On a small robot's back, a 48 g battery pack of 42 × 46 × 10.6 mm must be carried over the controller board, and stay strapped on when the robot falls. Take the board's middle as datum. Four pillars with M2 screws stand 14 mm to each side, at 13 mm below and 22 mm above. The pack is centred 10 mm below, held by two straps 2.5 mm wide at 23 mm below and 3 mm above, each over a foam pad 2 mm thick. A strip 22 mm wide in the middle must stay open from 13 mm above the datum upward, for a switch and a plug. The battery plug begins 19.6 mm to one side, from 17 mm up; servo plugs begin 27 mm to each side. The yearly need is 300.

The pack weighs little, so a flat plate on the four pillars carries it: 1.6 mm FR4, drilled and routed, 44 mm wide and 53.5 mm high.

The width is the pack's plus 1 mm on each side. That millimetre is notched where the straps pass, so they lie close to the pack and can't slide along the edge. The two lower screws are under the pack. Above pan heads, 1.6 mm high, the 2 mm pads would stand only 0.4 mm. A strap drawn tight, or a fall on the back, squeezes foam by more than that fifth, and the pack would come down on two steel heads. So the two lower holes are countersunk at 90° to 4.4 mm diameter on the pack's side, for countersunk M2 × 16 screws that lie flush. The countersinks are 1.1 mm deep and leave 0.5 mm of the plate below them. The upper two holes are beyond the pack's end and stay plain, for pan heads.

From 10 mm up the middle is cut away over 22 mm, which leaves the switch and plug open. Two arms remain, 6.5 mm wide, to reach the upper pillars. They end 17.5 mm from the middle and so clear the battery plug by 2 mm. A window of 20 × 28 mm under the pack saves weight.

The part in build123d (millimetres):

```python
"""Battery tray. Stands on four pillars over the controller, and leaves its switch and plugs free.

Origin: over the board's middle, in the tray's face toward the board; y is up, and z points away from the board.
BOARD_Z, POST_ZS and STRAP_ZS are heights above the floor.
"""

from build123d import *

T = 1.6                     # FR4, all plates
ROUTER_R = 0.6              # corners of the routed outline and of its notches
M2_CLEAR = 2.2
M2_SINK = 4.4               # countersink of 90 degrees, for a flush head
SIDES = {-1: "left", 1: "right"}
BOARD_Z = 153.0
POST_X = 14.0
POST_ZS = (140.0, 175.0)
PACK_W = 42.0
STRAP_ZS = (130.0, 156.0)
TRAY_NOTCH = 11.0           # from the middle: room for the main switch, and for a plug on the serial header beside it
TRAY = [(TRAY_NOTCH, 10), (TRAY_NOTCH, 25.5), (17.5, 25.5), (17.5, 13), (PACK_W / 2 + 1, 8), (PACK_W / 2 + 1, -28)]        # half the outline, from the board's middle
TRAY_WINDOW, TRAY_WINDOW_Y = (20.0, 28.0), -9.0
TIE_W = 2.5


def both_halves(half):
    """The corners of an outline that is symmetric about x = 0."""
    return half + [(-x, y) for x, y in reversed(half)]


def outline(corners):
    """A polygon with every corner rounded as the router leaves it."""
    clockwise = sum(a[0] * b[1] - b[0] * a[1] for a, b in zip(corners, corners[1:] + corners[:1])) < 0
    with BuildSketch() as sketch:
        Polygon(*(corners[::-1] if clockwise else corners), align=None)
        fillet(sketch.vertices(), ROUTER_R)
    return sketch.sketch


BOARD_HOLES = [(side * POST_X, z - BOARD_Z) for z in POST_ZS for side in SIDES]

with BuildPart() as part:
    with BuildSketch():
        add(outline(both_halves(TRAY)))
        with Locations((0, TRAY_WINDOW_Y)):
            RectangleRounded(*TRAY_WINDOW, 3, mode=Mode.SUBTRACT)
        with Locations(*[(side * (PACK_W / 2 + 2), z - BOARD_Z) for side in SIDES for z in STRAP_ZS]):      # notches for the straps
            RectangleRounded(4, TIE_W + 2 * ROUTER_R, ROUTER_R, mode=Mode.SUBTRACT)
    extrude(amount=T)
    with Locations(*[(x, y, T) for x, y in BOARD_HOLES[:2]]):       # the lower two are under the pack
        CounterSinkHole(M2_CLEAR / 2, M2_SINK / 2, counter_sink_angle=90)
    with Locations(*[(x, y, T) for x, y in BOARD_HOLES[2:]]):
        Hole(M2_CLEAR / 2)

result = part.part
```
